The front deck of our rack-carrying robot needs an upright under it on each side, 600 a year in all. It stands on the 10 mm steel base plate, butts against the front cross wall and holds up the deck, whose underside is 70 mm above the base plate.

Measure from the cross wall's front face. The base plate has a locating slot of 30.4 × 8.4 mm centred 50 mm ahead, and the deck ends 178 mm ahead. A caster is bolted under the deck 78 mm ahead and 92 mm to the outside; in a hard stop it pushes up with 2,400 N, and about half of that reaches this piece. The caster's wheels trail 26 mm any way round. All neighbours are weldable steel. Integrators add cords of their own, so leave a way through at mid-height, at least 30 mm high.

About 1,200 N pushes up on a piece held along its bottom and its rear end. A flat plate on edge does that: S355, 8 mm thick to suit the slot, laser-cut and welded in.

It is 170 mm long and 70 mm high, which ends it 8 mm short of the deck's edge. Taken as a cantilever from the cross wall, with the wheels trailing forward, it sees 1,200 × 104 / (8 × 70² / 6) = 19 MPa.

One tab, 30 mm long and 8 mm deep, drops into the slot with 0.4 mm of play and ends 2 mm short of the plate's underside.

The way for cords is a round-ended slot of 60 × 35 mm. It leaves 17.5 mm of steel above and below, and its round ends give a crack no corner to start from.

The model, in FreeCAD:

```python
"""Inner web."""

import FreeCAD as App
import Part
from FreeCAD import Vector

FLOOR_GAP = 20
BASE_T, WALL_T, DECK_Z = 10, 8, 100
BASE_Z = FLOOR_GAP + BASE_T
WALL_H = DECK_Z - BASE_Z
INNER_WEB_L = 170
TAB_L = 30
TAB_H = 8
WEB_TAB = 50


def slot(x, y, length, width):
    """A round-ended slot along x, through the thickness of the plate."""
    r = width / 2
    x0, x1 = x - length / 2 + r, x + length / 2 - r
    z = -WALL_T / 2
    a, b = Vector(x0, y - r, z), Vector(x1, y - r, z)
    c, d = Vector(x1, y + r, z), Vector(x0, y + r, z)
    edges = [
        Part.LineSegment(a, b).toShape(),
        Part.Arc(b, Vector(x1 + r, y, z), c).toShape(),
        Part.LineSegment(c, d).toShape(),
        Part.Arc(d, Vector(x0 - r, y, z), a).toShape(),
    ]
    return Part.Face(Part.Wire(edges)).extrude(Vector(0, 0, WALL_T))


def wall(x0, x1, tabs, windows=(), height=WALL_H):
    """An upright plate of the chassis, with its tabs into the base plate and its cable windows."""
    plate = Part.makeBox(x1 - x0, height, WALL_T, Vector(x0, 0, -WALL_T / 2))
    for x in tabs:
        plate = plate.fuse(Part.makeBox(TAB_L, TAB_H, WALL_T, Vector(x - TAB_L / 2, -TAB_H, -WALL_T / 2)))
    plate = plate.removeSplitter()
    for x, length in windows:
        plate = plate.cut(slot(x, WALL_H / 2, length, WALL_H / 2))
    return plate


web = wall(0, INNER_WEB_L, [WEB_TAB], [(INNER_WEB_L - 55, 60)])

result = web
Part.show(result)
```
